An oil-filled gear housing and its cover meet on flat machined faces; this part seals them. Positions are (y,z), outlines are drawn taut round circles (y,z,radius), all in mm.
- Outer edge of both faces: (0,115,109) (62,236,30) (0,239,30) (-62,236,30) (-67,-10,40) (67,-10,40) (0,17.5,75).
- Gear opening: (0,115,93) (62,236,14) (-67,-10,24) (67,-10,24) (0,17.5,59) (0,196.75,38).
- A dry cable duct, 36 mm wide, crosses the joint at (-60,230). No oil may reach it.
- Twelve M5 screws: (0,260) (77,251) (-80,250) (93,180) (-93,180) (101,100) (-101,100) (99,10) (-92,-28) (80,-38) (25,-46) (-35,-45).
- Two 6 mm dowels, (100,55) and (-98,142), set the gears' centres.
- Mineral oil, indoors; 1,500 a year.

Oil on one side and a dry duct on the other call for two separate windows in one sheet. Between them stays a web of nearly 11 mm, clamped like the rest of the rim, so oil would have to cross it to reach the cables.

NBR stands mineral oil. I take 1 mm sheet: it fills the tool marks of two milled faces and keeps the cover's bearing seats close to the housing. The gasket covers the whole face, 16 mm wide along most of the gear opening, and is cut in one stroke on a steel-rule die.

The screw holes are 5.5 mm, so the M5 screws pass without dragging the rubber. Around the dowels the holes are 6.5 mm: the dowels alone must place the cover, and rubber caught beside them would spoil that.

The model, in CadQuery:

```python
"""Gear gasket, drawn lying flat: x and y here are the brief's y and z."""

import math
import cadquery as cq

FOREARM_Z = 115
GASKET = 1


def polar(r, angle, about=(0, 0)):
    return about[0] + r * math.cos(math.radians(angle)), about[1] + r * math.sin(math.radians(angle))


def inset(circles, by):
    return [(u, v, r - by) for u, v, r in circles]


MODULE = 1.5


def centres(a, b):
    return MODULE * (a + b) / 2


# Numbers of teeth
LAY_PINION, WHEEL_4 = 14, 116
PINION_5, WHEEL_5 = 42, 67
ROLL_AT = (0, FOREARM_Z)
LAY_AT = polar(centres(LAY_PINION, WHEEL_4), -90, ROLL_AT)
MOTOR_5_AT = polar(centres(PINION_5, WHEEL_5), 90, ROLL_AT)
DUCT_AT = (-60, 230)
DUCT_D = 36
CASE = [(*ROLL_AT, 109), (62, 236, 30), (0, 239, 30), (-62, 236, 30), (-67, -10, 40), (67, -10, 40), (*LAY_AT, 75)]
CASE_RIM = 16
GEAR_ROOM = [*inset([CASE[0], CASE[1], *CASE[4:]], CASE_RIM), (*MOTOR_5_AT, 38)]
CASE_SCREWS = [(0, 260), (77, 251), (-80, 250), (93, 180), (-93, 180), (101, 100), (-101, 100), (99, 10), (-92, -28), (80, -38), (25, -46), (-35, -45)]
CASE_DOWELS = [(100, 55), (-98, 142)]


def outline(circles):
    """The closed outline of a band drawn taut round circles (u, v, radius)."""
    here, angle = max(circles, key=lambda c: c[0] + c[2] + 1e-6 * c[1]), 1e-6
    spans = []
    while not spans or angle < spans[0][2] + 2 * math.pi - 1e-6:
        turns = [((math.atan2(c[1] - here[1], c[0] - here[0]) - math.acos((here[2] - c[2]) / d) - angle + 1e-9) % (2 * math.pi), c)
                 for c in circles if (d := math.dist(c[:2], here[:2])) > abs(here[2] - c[2]) + 1e-9]
        turn_by, there = min(turns)
        angle += turn_by - 1e-9
        spans.append((here, there, angle))
        here = there
    first, _, start = spans[0]
    band = cq.Workplane("XY").moveTo(*polar(first[2], math.degrees(start), first))
    for (_, b, start), (_, _, end) in zip(spans, spans[1:]):
        q, m, r = (polar(b[2], math.degrees(t), b) for t in (start, (start + end) / 2, end))
        band = band.lineTo(*q).threePointArc(m, r)
    return band.close()


result = (
    outline(CASE)
    .extrude(GASKET)
    .cut(outline(GEAR_ROOM).extrude(GASKET))
    .pushPoints([DUCT_AT])
    .circle(DUCT_D / 2)
    .cutBlind(GASKET)
    .pushPoints(CASE_SCREWS)
    .circle(5.5 / 2)
    .cutBlind(GASKET)
    .pushPoints(CASE_DOWELS)
    .circle(6.5 / 2)
    .cutBlind(GASKET)
)
```
